- The fixed half of a drone's rotor motor: it holds stator and bearings on the arm's mount.
- Datum: the mount's table top, on the rotor's axis.
- Table: 76 mm wide, with a 38.1 mm pilot bore 2 mm deep. Four M4 screws on a 90 mm circle, at 45° to the arm, rise 7 mm above it.
- Stator: 60 mm bore, core from 16 to 34 mm up, windings 5 mm beyond each end.
- Bearings: 15 × 32 × 9 mm, from 7 and 31 mm up. The lower takes thrust; the upper floats on a spring 1.5 mm high beneath it.
- A magnet ring, 116 mm inside and 120 mm outside, turns from 11 mm up.
- Three 4 mm leads arrive along the table from the arm's side.
- Loads: 320 N upward and 15 N m. Cooling air must reach the inside of the stator.
- Showers and dust; 600 a year.

Bearing seats and stator seat must run true to one another, so the base is turned from a 6061 slug, and only windows and holes are milled.

The lower bearing enters from below against a shoulder, which takes the 320 N. Its seat is a light press at 31.98 mm; the upper one is 32.02 mm, so that ring can slide on its spring.

The plate is 116 mm across and 8 mm thick, 3 mm under the magnet ring. Four windows leave spokes 12 mm wide, which hold the screws. At a radius of 45 mm each screw sees 83 N from the torque.

The table covers the middle of the plate and would shut off air to the stator's bore. Slots 6 mm deep therefore lead from the windows to twelve 8 mm vents, which come out between the upper bearing's tower and the stator. A notch 22 mm wide in the rim lets the leads in.

The model, in FreeCAD:

```python
"""Motor base."""

import FreeCAD as App
import Part
from FreeCAD import Vector
from math import asin, cos, degrees, radians, sin

PRESS = 0.02
PILOT_D, PILOT_H = 38, 1.5
BASE_D = 116
BASE_T = 8
MOTOR_PCD = 90
WINDOW_RS, SPOKE_W, LEAD_WAY_W, LEAD_WAY_H = (34, 53), 12, 22, 5
STATOR_BORE = 60
STATOR_Z = 16
STATOR_H = 18
STATOR_SHOULDER_D = 65
TOWER_D, TOWER_Z, TOWER_BORE, VENT_D, VENT_PCD, VENT_PITCH, AIR_WAY_H = 40, 40, 29, 8, 49, 22, 6
BEARING_OD = 32
BEARING_W = 9
BEARING_ZS = (7, 31)
WAVE_FITTED = 1.5


def polar(r, angle):
    return Vector(r * cos(radians(angle)), r * sin(radians(angle)), 0)


def ring_of(pcd, count, start=0):
    return [polar(pcd / 2, start + 360 * k / count) for k in range(count)]


def bore(shape, places, way, d, depth):
    """Holes from each place along way."""
    return shape.cut([Part.makeCylinder(d / 2, depth, at, way) for at in places])


def turned(*corners):
    """Revolves the half section (radius, z) about z."""
    points = [Vector(r, 0, z) for r, z in corners]
    return Part.Face(Part.makePolygon(points + points[:1])).revolve(Vector(0, 0, 0), Z, 360)


Z = Vector(0, 0, 1)
MOTOR_SCREWS = ring_of(MOTOR_PCD, 4, 45)


def base_windows():
    inner, outer = WINDOW_RS
    # half the angle each arc spans between the spokes
    a = 45 - degrees(asin(SPOKE_W / 2 / inner))
    b = 45 - degrees(asin(SPOKE_W / 2 / outer))
    wire = Part.Wire([
        Part.LineSegment(polar(inner, -a), polar(outer, -b)).toShape(),
        Part.Arc(polar(outer, -b), polar(outer, 0), polar(outer, b)).toShape(),
        Part.LineSegment(polar(outer, b), polar(inner, a)).toShape(),
        Part.Arc(polar(inner, a), polar(inner, 0), polar(inner, -a)).toShape(),
    ])
    window = Part.Face(wire).extrude(Vector(0, 0, BASE_T))
    window = window.makeFillet(4.5, [e for e in window.Edges if e.BoundBox.ZLength > BASE_T / 2])
    return [window.rotated(Vector(0, 0, 0), Z, angle) for angle in range(0, 360, 90)]


def air_way(angle):
    start, end = min(AIR_WAY_RS), max(AIR_WAY_RS)
    r = VENT_D / 2
    wire = Part.Wire([
        Part.LineSegment(Vector(start, -r, 0), Vector(end, -r, 0)).toShape(),
        Part.Arc(Vector(end, -r, 0), Vector(end + r, 0, 0), Vector(end, r, 0)).toShape(),
        Part.LineSegment(Vector(end, r, 0), Vector(start, r, 0)).toShape(),
        Part.Arc(Vector(start, r, 0), Vector(start - r, 0, 0), Vector(start, -r, 0)).toShape(),
    ])
    return Part.Face(wire).extrude(Vector(0, 0, AIR_WAY_H)).rotated(Vector(0, 0, 0), Z, angle)


BASE_OUTSIDE = [(PILOT_D / 2 - 0.4, -PILOT_H), (PILOT_D / 2, 0.4 - PILOT_H), (PILOT_D / 2, 0), (BASE_D / 2 - 2, 0), (BASE_D / 2, 2), (BASE_D / 2, BASE_T - 0.5), (BASE_D / 2 - 0.5, BASE_T),
                (STATOR_SHOULDER_D / 2, BASE_T), (STATOR_SHOULDER_D / 2, STATOR_Z), (STATOR_BORE / 2 - 0.02, STATOR_Z), (STATOR_BORE / 2 - 0.02, STATOR_Z + STATOR_H - 0.6),
                (STATOR_BORE / 2 - 0.62, STATOR_Z + STATOR_H), (TOWER_D / 2, STATOR_Z + STATOR_H), (TOWER_D / 2, TOWER_Z - 0.5), (TOWER_D / 2 - 0.5, TOWER_Z)]
SEAT_R = (BEARING_OD - PRESS) / 2
SLIDE_R = (BEARING_OD + PRESS) / 2
BASE_INSIDE = [(SLIDE_R + 0.5, TOWER_Z), (SLIDE_R, TOWER_Z - 0.5), (SLIDE_R, BEARING_ZS[1] - WAVE_FITTED), (TOWER_BORE / 2, BEARING_ZS[1] - WAVE_FITTED),
               (TOWER_BORE / 2, BEARING_ZS[0] + BEARING_W), (SEAT_R, BEARING_ZS[0] + BEARING_W), (SEAT_R, 0.5 - PILOT_H), (SEAT_R + 0.5, -PILOT_H)]
VENT_ANGLES = [window + n * VENT_PITCH for window in range(0, 360, 90) for n in (-1, 0, 1)]
AIR_WAY_RS = (VENT_PCD / 2, WINDOW_RS[0] + 2)

base = turned(*BASE_OUTSIDE, *BASE_INSIDE)
base = base.cut(base_windows())
base = bore(base, [polar(VENT_PCD / 2, angle) for angle in VENT_ANGLES], Z, VENT_D, TOWER_Z)
# air ways over the mount's table, from the windows to the vents
base = base.cut([air_way(angle) for angle in VENT_ANGLES])
base = bore(base, MOTOR_SCREWS, Z, 4, BASE_T)
# the lead way runs out past the rim
lead_way_x = -BASE_D / 2 - 1
base = base.cut(Part.makeBox(3 - WINDOW_RS[1] - lead_way_x, LEAD_WAY_W, LEAD_WAY_H, Vector(lead_way_x, -LEAD_WAY_W / 2, 0)))

result = base.removeSplitter()
Part.show(result)
```
